An electric cylinder has a polyurethane buffer, 53 × 46.5 × 18 mm, for the case that its rod overruns at 250 mm/s. Something must spread the blow on both faces of that buffer, at up to 20 kN.

All sizes are diameters on the barrel's axis. On one side the striker is a steel collar, 49.5 mm across, around a 45 mm rod. There the piece rests on a shoulder that narrows to 50 mm, and moves up to 6 mm in a 53.4 mm seat. On the other side it leans on an aluminium cap, whose flat face runs from 50.6 to 53 mm, with a bronze bush inside that. Everything goes in through an M55 × 1.5 thread, 53.4 mm at its crests. The shoulder and the cap's face are 23 mm apart. Two a cylinder make 720 a year.

One plain ring can serve both sides, so there is a single piece to make. It is 53.2 mm outside, which passes the thread and slides in its seat, and 45.8 mm inside, which clears the rod. The thickness is 2.5 mm.

The collar meets it between 46.4 and 48.9 mm, after the chamfers. That is 187 mm², or 107 MPa at 20 kN. The ring must carry this outward to the buffer's edge, 2 mm beyond the collar. There the buffer's 39 MPa bends it to about 80 MPa. But nothing clamps the ring, so it also dishes, until it leans on the collar's outer edge, at a radius of 24.45 mm. The buffer's push has a mean radius of 24.91 mm, so its lever is 0.46 mm. 20 kN × 0.46 mm / 2π is 1,460 N mm in the ring's section, which makes about 400 MPa at its bore.

Quenched and tempered 42CrMo4 yields at 750 MPa or more, nearly twice that. The collar's edge, at 130 N/mm, may press a fine line into the ring, on the face away from the buffer. The ring is turned from tube, parted off, faced and blackened. All edges have 0.3 mm chamfers, so they don't cut the buffer or catch in the thread.

The model, in CadQuery:

```python
"""Stop ring. One spreads the blow of the nut's collar over the whole buffer, the other takes it into the front cap's face"""

import cadquery as cq

STOP_RING = (53.2, 45.8, 2.5)

outside, bore, length = STOP_RING
edge = 0.3

ring = (
    cq.Workplane("XY")
    .circle(outside / 2)
    .circle(bore / 2)
    .extrude(length)
    .edges("%CIRCLE")
    .chamfer(edge)
)

result = ring
```
